This side of a fork anchors the horn that holds a camera plate's tilt servo by its shaft, and helps to clamp the pan servo.

Datum: the fork's middle plane (x outward), pan servo's centre (y back), 14.5 mm above the underside of the mount's base (z).

- Horn: on the axis y −23.5, z 25.8, arm pointing back. Outline: 7 mm hub tapering to a 1.9 mm radius 12 mm away. Arm 1.5 mm thick, inner face at x 17.9, hub inward to x 14.9, narrowing from 6.9 to 6.7 mm. Holes of 1 mm every 2 mm from 4.5 mm out.
- Horn torque: 0.22 N m.
- Tilt servo's gear tower: reaches x 13.9.
- Pan servo: side at x 6.1, 22.8 mm long, z −0.5 to 22; ears 32.1 x 2.2 mm, underside at z 1.3.
- Opposite side: 3.4 mm sockets, 2.2 mm deep from the middle plane, at y ±15, z 6.3. Screws of 2 mm reach x 5.
- 50,000 a year; one side action at most.

The horn's torque sets the arm's end. Over a 12 mm horn arm, 0.22 N m is about 18 N, and it changes direction, so I do not leave it to one small screw. A teardrop cup, 1 mm deep with about 0.1 mm clearance a side, takes the torque by its shape. A 1.4 mm screw from inside the arm, in the hole 10.5 mm out, only keeps the horn in.

The arm's inner face is at x 15.1, 1.2 mm clear of the gear tower. A 7 mm hole lets the horn's hub through.

At the split, two 3.3 mm pegs enter the opposite sockets and stop 0.5 mm short of their floors. They contain the 1.6 mm pilots, so the screws' thread starts inside the pegs and gains length: 1.7 + 5 = 6.7 mm.

Flat jaws press on the pan servo, and the piece ends 0.15 mm before the middle plane so that they reach it first. Black PA6 takes the tapping screws. The cup opens outward and the servo seat inward, so a mould without side actions forms both.

CAD program (CadQuery, mm):

```python
"""Horn half. Drawn with x outward, then mirrored at the end: the finished piece lies at negative x."""

import math
import cadquery as cq

DRAFT = 2
SLOPE = math.tan(math.radians(DRAFT))
EDGE_R = 0.4
FIT = 0.1
LEAD_IN = 0.3
EJECTOR_D, MARK_SINK = 4, 0.1
SERVO_L = 22.8
SERVO_W = 12.2
FLANGE_T = 2.2
FLANGE_L = 32.1
SPLINE_TOP = 32.5
HUB_D, HORN_T = 7, 1.5
HEAD_SEAT_H = 0.7
WEB_T = 0.8
SOCKET_Z = HEAD_SEAT_H + WEB_T
SINGLE_HOLES = [4.5 + 2 * k for k in range(5)]
SINGLE_L, SINGLE_TIP_R = 12, 1.9
SMALL_CLEAR = 1.6
CRADLE_X, CRADLE_Y, CRADLE_R = 9.5, 17.6, 2.5
POCKET_X, LIP_X, LIP_R, GROOVE_Z = 7.3, 6.8, 0.7, 1.3
GROOVE_PLAY, JAW_L = 0.2, 3
SEAM_X = 0.15  # each half stops this short of the middle, so that the screws clamp the servo
SHELF_X, SHELF_Z, DECK_X, DECK_Z = 13, 7, 12.6, 9.8
ARM_IN, ARM_OUT = 15.1, 17
PIVOT_Y, PIVOT_Z, TIP_R, NECK_R = -23.5, 25.8, 5, 2
KNEE, KNEE_R, TAIL_Z = (-8, 28.7), 4, 9.2
WINDOW, WINDOW_R = [(-12.2, 12.5), (4.6, 12.5), (-7.3, 21.5), (-12.2, 21.5)], 1.2
GUSSET_Y, GUSSET_T, GUSSET_Z = 7.2, 1.4, 4.2
CLAMP_Y = 15
CLAMP_Z = 6.3
CLAMP_PILOT = 1.6
CLAMP_PILOT_L = 8.5
SPIGOT_D = 3.3
SPIGOT_END = 1.7
CUP_WALL, CUP_END = 0.9, 18.9
HORN_SCREW_SEAT_D, HORN_SCREW_SINK = 3.1, 0.5
SERVO_FLOAT = 0.5  # between the tilt servo's bottom and the fork's opposite arm
HORN_ARM_EJECTOR = (-15, 17)
TILT_SERVO_X = ARM_IN - SERVO_FLOAT
HORN_FACE_X = SPLINE_TOP + SOCKET_Z - TILT_SERVO_X


def tangent(point, centre, radius, side):
    """Where a line from point touches a circle, on its left (1) or right (-1) as seen from the centre."""
    dx, dy = point[0] - centre[0], point[1] - centre[1]
    angle = math.atan2(dy, dx) + side * math.acos(radius / math.hypot(dx, dy))
    return centre[0] + radius * math.cos(angle), centre[1] + radius * math.sin(angle)


def corners(outline, *points):
    """The outline's vertices nearest to the given points."""
    return [min(outline.Vertices(), key=lambda v: math.dist(v.toTuple(), (*p, 0))) for p in points]


def drafted(outline, depth, origin):
    """A flat outline stood on the YZ plane at origin and extruded along x, narrowing by the draft."""
    end = outline.offset2D(-abs(depth) * SLOPE, "intersection")[0].moved(cq.Location((0, 0, depth)))
    return cq.Solid.makeLoft([outline, end], True).moved(cq.Plane.named("YZ", origin).location)


def teardrop(grow):
    """The single horn's outline, grown all round."""
    hub, tip = HUB_D / 2 + grow, SINGLE_TIP_R + grow
    sin = (hub - tip) / SINGLE_L
    cos = math.sqrt(1 - sin * sin)
    return (
        cq.Workplane()
        .moveTo(SINGLE_L + tip * sin, -tip * cos)
        .threePointArc((SINGLE_L + tip, 0), (SINGLE_L + tip * sin, tip * cos))
        .lineTo(hub * sin, hub * cos)
        .threePointArc((-hub, 0), (hub * sin, -hub * cos))
        .close()
        .val()
    )


def yoke_inside():
    """The yoke's inner face as (x, z), from the seam over the deck and up the arm."""
    return [(SEAM_X, DECK_Z - (DECK_X - SEAM_X) * SLOPE), (DECK_X, DECK_Z), (ARM_IN, DECK_Z + ARM_IN - DECK_X), (ARM_IN, PIVOT_Z + 2 * TIP_R)]


def servo_seat():
    """The room for half of the pan servo. Its floor is two flat jaws, which bear on the ends of the case and on the ears."""
    jaw = SERVO_W / 2
    length = SERVO_L + 2 * (FIT + jaw * SLOPE)

    # Floor window, with round corners
    window = cq.Workplane().rect(length, 2 * GROOVE_Z + FLANGE_T).val()
    seat = cq.Workplane(obj=drafted(window, LIP_X, (0, 0, 0))).faces(">X").edges("|Z").fillet(LIP_R)

    # Pocket for the case, relieved between the jaws, and the groove for the ears
    for span, depth in ((length, jaw), (length - 2 * JAW_L, POCKET_X)):
        pocket = cq.Workplane().rect(span, 2 * DECK_Z).val()
        seat = seat.union(drafted(pocket, depth, (0, 0, GROOVE_Z + DECK_Z)))
    groove = cq.Workplane().rect(FLANGE_L + GROOVE_PLAY + SERVO_W * SLOPE, FLANGE_T + GROOVE_PLAY + SERVO_W * SLOPE).val()
    return seat.union(drafted(groove, jaw, (0, 0, GROOVE_Z + (FLANGE_T - GROOVE_PLAY) / 2)))


def deck_bevel():
    """The wedge that carries the arms' slope on across the deck's rear edge."""
    fall = (KNEE[1] - TAIL_Z) / (CRADLE_Y - KNEE[0])
    sections = []
    for x in (0, ARM_IN):
        z = TAIL_Z - (ARM_IN - x) * SLOPE
        points = [(x, CRADLE_Y + 2, z - 2 * fall), (x, CRADLE_Y + 2, z + 6 * fall), (x, CRADLE_Y - 6, z + 6 * fall)]
        sections.append(cq.Wire.makePolygon(points, close=True))
    return cq.Solid.makeLoft(sections, True)


def arm_ejector(at):
    """The shallow round that an ejector pin leaves in the arm's inner face."""
    return cq.Workplane("YZ", origin=(ARM_IN, 0, 0)).pushPoints([at]).circle(EJECTOR_D / 2).extrude(MARK_SINK)


def yoke_half():
    """What both halves share, on the +x side: cradle, shelf and windowed arm."""
    pivot, foot = (PIVOT_Y, PIVOT_Z), (ARM_OUT - CRADLE_X) * SLOPE
    neck = (-CRADLE_Y, PIVOT_Z - TIP_R)

    # Side outline, drafted from the seam outward
    side = (
        cq.Workplane()
        .moveTo(PIVOT_Y, neck[1])
        .lineTo(*neck)
        .lineTo(-CRADLE_Y, foot)
        .lineTo(CRADLE_Y, foot)
        .lineTo(CRADLE_Y, TAIL_Z)
        .lineTo(*KNEE)
        .lineTo(*tangent(KNEE, pivot, TIP_R, 1))
        .threePointArc((PIVOT_Y - TIP_R, PIVOT_Z), (PIVOT_Y, neck[1]))
        .close()
        .val()
    )
    side = side.fillet2D(CRADLE_R, corners(side, (-CRADLE_Y, foot), (CRADLE_Y, foot)))
    side = side.fillet2D(NECK_R, corners(side, neck))
    side = side.fillet2D(KNEE_R, corners(side, KNEE))
    side = side.offset2D(ARM_OUT * SLOPE, "intersection")[0]
    window = cq.Wire.makePolygon([(y, z, 0) for y, z in WINDOW], close=True)
    window = window.fillet2D(WINDOW_R, window.Vertices())
    half = (
        cq.Workplane(obj=drafted(side, ARM_OUT, (0, 0, 0)))
        .cut(drafted(window, DECK_X - ARM_OUT, (ARM_OUT, 0, 0)))
        .faces(">X")
        .edges()
        .fillet(EDGE_R)
    )

    # End section: cradle wall, shelf, 45 degree web and arm
    inside = yoke_inside()
    section = (
        cq.Workplane("XZ")
        .polyline([(SEAM_X, -1), (CRADLE_X, -1), (CRADLE_X, SHELF_Z - (SHELF_X - CRADLE_X) * SLOPE), (SHELF_X, SHELF_Z),
                   (ARM_OUT + 1, SHELF_Z + ARM_OUT + 1 - SHELF_X), (ARM_OUT + 1, inside[-1][1]), *inside[::-1]])
        .close()
        .extrude(2 * CRADLE_Y, both=True)
    )
    half = half.intersect(section)
    wall = half.faces("|X").faces(cq.selectors.NearestToPointSelector((CRADLE_X, 0, SHELF_Z / 2)))
    half = wall.edges("not >Z").fillet(EDGE_R)
    half = half.cut(deck_bevel()).cut(servo_seat())

    # Gussets under the shelf
    for y in (-GUSSET_Y, GUSSET_Y):
        sections = []
        for x, z in ((CRADLE_X, GUSSET_Z), (SHELF_X, SHELF_Z)):
            w = GUSSET_T / 2 - (x - CRADLE_X) * SLOPE
            points = [(x, y - w, z), (x, y + w, z), (x, y + w, SHELF_Z + 1), (x, y - w, SHELF_Z + 1)]
            sections.append(cq.Wire.makePolygon(points, close=True))
        half = half.union(cq.Solid.makeLoft(sections, True))
    return half


def on_horn_arm(x):
    return (x, PIVOT_Y, PIVOT_Z)


def horn_screw_seat():
    return (
        cq.Workplane("YZ", origin=on_horn_arm(ARM_IN))
        .moveTo(SINGLE_HOLES[3], 0)
        .circle(HORN_SCREW_SEAT_D / 2)
        .extrude(HORN_SCREW_SINK)
    )


floor = HORN_FACE_X - HORN_T
half = yoke_half().cut(arm_ejector(HORN_ARM_EJECTOR)).cut(horn_screw_seat())

# Teardrop cup that keys the single horn
cup = teardrop(FIT + CUP_WALL + (CUP_END - ARM_OUT) * SLOPE)
half = (
    half.union(drafted(cup, CUP_END - ARM_OUT, on_horn_arm(ARM_OUT)))
    .cut(drafted(teardrop(FIT), floor - CUP_END, on_horn_arm(CUP_END)))
    .faces(">X")
    .edges()
    .fillet(LEAD_IN)
)
half = half.cut(
    cq.Workplane("YZ", origin=on_horn_arm(ARM_IN))
    .circle(HUB_D / 2)
    .moveTo(SINGLE_HOLES[3], 0)
    .circle(SMALL_CLEAR / 2)
    .extrude(floor - ARM_IN)
)

# Two spigots line the halves up, and carry the pilot holes of the clamp screws
spigots = (
    cq.Workplane("YZ", origin=(SEAM_X, 0, 0))
    .pushPoints([(-CLAMP_Y, CLAMP_Z), (CLAMP_Y, CLAMP_Z)])
    .circle(SPIGOT_D / 2)
    .extrude(-SEAM_X - SPIGOT_END)
)
half = half.union(spigots).faces("<X").edges().chamfer(LEAD_IN)
half = (
    half.faces("<X")
    .workplane(origin=(0, 0, CLAMP_Z))
    .pushPoints([(-CLAMP_Y, 0), (CLAMP_Y, 0)])
    .cskHole(CLAMP_PILOT, CLAMP_PILOT + LEAD_IN, 60, depth=CLAMP_PILOT_L)
)

result = half.mirror("YZ")
```
